The base of our wood boring machine has a hollow steel body that also houses power cables. This part closes its left end and keeps the section square.

Datum: the body's front face and the deck that it stands on. The opening runs from 6 to 474 mm back and from 0 to 454 mm up, with an inside radius of 8 mm at both upper corners. The part lies flush with the body's end.

The mains cable enters through an M16 x 1.5 gland, 250 mm back and 165 mm up, and it must be fitted from outside alone. A cable support, 36 mm wide and 6 mm thick, ends against the inner face, 222 to 258 mm back, with its top 96 mm up. Outside, the main switch's mounting plate lies against the wall from 330 to 450 mm back and from 422 mm up.

The cutters push the top of the body backward with 8 x 150 = 1,200 N. Wood dust must stay out. 150 a year.

This is a closing wall that also works as a brace. I make it a flat plate of S235, 6 mm thick, laser-cut, tapped, welded into the body and painted with it.

The outline is 468 x 454 mm with 8 mm upper corners, so it seats inside the folded body and can be welded along its edges. The plate is left whole, without a window, since the cables behind it need cover from dust and hands.

Strength doesn't set the thickness. If this wall alone took the whole cutting thrust, the shear would be 1,200 / (468 x 6) = 0.4 N/mm². The gland does need the thickness: 6 mm gives four turns of M16 x 1.5, so it screws straight into the wall and needs no nut inside.

The gland's hole lies well above the cable support, so the cable comes in and drops on to it. The switch's plate and the support are welded to plain surface and need no holes here.

CAD program (CadQuery, mm):

```python
"""Left body end."""

import cadquery as cq

LENGTH, WALL, WALL_BEND = 1800, 6, 8
END_X = LENGTH / 2
PLINTH_TOP = 135
BODY_DEPTH = 480
BODY_TOP = 595
BODY_HIGH = BODY_TOP - PLINTH_TOP
END_GLANDS = ((-END_X, 250, 300), (END_X, 400, 520))


def body_wall():
    return (
        cq.Workplane("XY", origin=(0, BODY_DEPTH / 2, 0))
        .box(WALL, BODY_DEPTH - 2 * WALL, BODY_HIGH - WALL, centered=(True, True, False))
        .edges("|X and >Z")
        .fillet(WALL_BEND)
    )


_, gland_y, gland_z = END_GLANDS[0]
gland = (
    cq.Workplane("YZ", origin=(-WALL / 2, gland_y, gland_z - PLINTH_TOP))
    .circle(16 / 2)
    .extrude(WALL)
)

result = body_wall().cut(gland)
```
